Design the block that lifts a sliding bolt's guide off the door. Datum: the middle of its underside, on the door; X runs along the bolt, Z away from the door.

- A strap, 19.05 mm along X and 51.6 mm along Y, stands on it at Z 6.35.
- Two eyelets pass through at Y ±19.5. Their barrels are 6 mm across. Each tapers from 6.8 mm at Z 6.35 to 6 mm just below, and is flared underneath to 7.6 mm at Z 0.45.
- An arched spring, 19.5 mm wide, rests on the top edges at X ±9.3, sloping 20° there. Its ends hang at X ±10.4 and need room to shift 0.8 mm.
- A rivet with a knurled 4 mm shank, 6 mm long, is pressed in at the centre. Its 7 mm head brings down 2.6 kN.
- A 4.5 mm pin strikes either X end above Z 3.9 with 300 N.

Indoors, edges on show in bright brass. 60,000 a year.

The strap and the spring's seats fix the block at 19.05 x 51.6 x 6.35 mm, which is a length of standard drawn flat. I saw it from mild steel S235 and plate it, so only the cut ends and holes need work.

The flat's 0.4 mm edges are kept. They give the spring a smooth seat, and the ends stand 0.9 mm inside its hanging legs.

The eyelet holes are 6.3 mm, for 0.15 mm of play all round. Each has a 90° countersink, 8.5 mm across, on both faces: the upper clears the eyelet's taper, the lower takes its flare clear of the door. Being alike on both faces, the block can't be fitted upside down.

The centre hole is 3.9 mm, so the knurl bites. Under the rivet's head the steel bears 2,600 N on 26.5 mm², about 98 MPa against 235. Holes are drilled in a jig, to keep their pitch.

CAD program (FreeCAD, mm):

```python
"""Base. A length of drawn flat, alike on both faces."""

import FreeCAD as App
import Part
from FreeCAD import Vector

GUIDE_L, GUIDE_W, GUIDE_HOLE_PITCH = 19.05, 51.6, 39
BASE_T = 6.35
BASE_EDGE_R = 0.4
BASE_HOLE_D, BASE_SINK_D = 6.3, 8.5  # 90 degree countersinks in both faces
RIVET_HOLE_D = 3.9

base = Part.makeBox(GUIDE_L, GUIDE_W, BASE_T, Vector(-GUIDE_L / 2, -GUIDE_W / 2, 0))
long_edges = [e for e in base.Edges if abs(e.tangentAt(e.FirstParameter).y) > 0.99]
base = base.makeFillet(BASE_EDGE_R, long_edges)

base = base.cut(Part.makeCylinder(RIVET_HOLE_D / 2, BASE_T + 2, Vector(0, 0, -1)))

sink_r = BASE_SINK_D / 2  # also the depth of the full 90 degree cone
for y in (-GUIDE_HOLE_PITCH / 2, GUIDE_HOLE_PITCH / 2):
    base = base.cut(Part.makeCylinder(BASE_HOLE_D / 2, BASE_T + 2, Vector(0, y, -1)))
    base = base.cut(Part.makeCone(sink_r, 0, sink_r, Vector(0, y, BASE_T), Vector(0, 0, -1)))
    base = base.cut(Part.makeCone(sink_r, 0, sink_r, Vector(0, y, 0), Vector(0, 0, 1)))

result = base
Part.show(result)
```
